Design the link that joins elbow servo and wrist servo in a gesturing robot's forearm. Two identical links lie on opposite faces of the servo cases, 42 mm apart, and a robot has two arms: 4,000 links a year. From the elbow's axis, the wrist servo's centre is 112 mm down the arm. On each face, each servo has M3 threads, 7 mm deep, 11 mm above and below its centre. The elbow servo's case ends 25.5 mm below its axis, and the wrist servo's begins 21 mm above its centre. A cover leaves a radius of 31 mm round the arm's axis. If the hand is blocked, 217 mm from the elbow, the elbow servo pushes with up to 5 Nm, in the direction in which the links' flat faces look.

A flat strip on each face is enough, because the two servo cases space the pair and make it a frame. Laser-cut 5052-H32 sheet needs no bend or machining; it is only tumbled to take off the burrs.

The blocked hand meets 5 / 0.217 = 23 N, half of it on each strip. Between the nearest screws, 90 mm apart, a strip bends in an S with 11.5 × 45 = 0.52 Nm. At 2.5 mm thick and 26 mm wide, less a 3.4 mm hole, that is 22 MPa. The pull and push of the pair add about 2 MPa.

The strip is 146 mm long, which leaves 6 mm beyond the centres of its end holes, and its corners have a radius of 4 mm. Its outer corners lie 27 mm from the arm's axis, inside the cover. An M3 × 8 screw reaches 5.5 mm into the case.

The model, in CadQuery:

```python
"""Forearm plate. Its x is height on the arm, from the shoulder's axis, so the elbow's axis is at x = -180; z = 0 lies on the servo cases."""

import cadquery as cq

CLEAR = {3: 3.4, 4: 4.5, 5: 5.5, 6: 6.6, 8: 9}  # clearance holes

SERVO_STEP = 11
LINK_T = 2.5
LINK_HALF = 13
ELBOW_Z = -180
WRIST_Z = -292

result = (
    cq.Workplane("XY", origin=((ELBOW_Z + WRIST_Z) / 2, 0, 0))
    .rect(ELBOW_Z - WRIST_Z + 34, 2 * LINK_HALF)
    .extrude(LINK_T)
    .edges("|Z")
    .fillet(4)
    .pushPoints([(x + step - (ELBOW_Z + WRIST_Z) / 2, 0) for x in (ELBOW_Z, WRIST_Z) for step in (SERVO_STEP, -SERVO_STEP)])
    .circle(CLEAR[3] / 2)
    .cutThruAll()
)
```
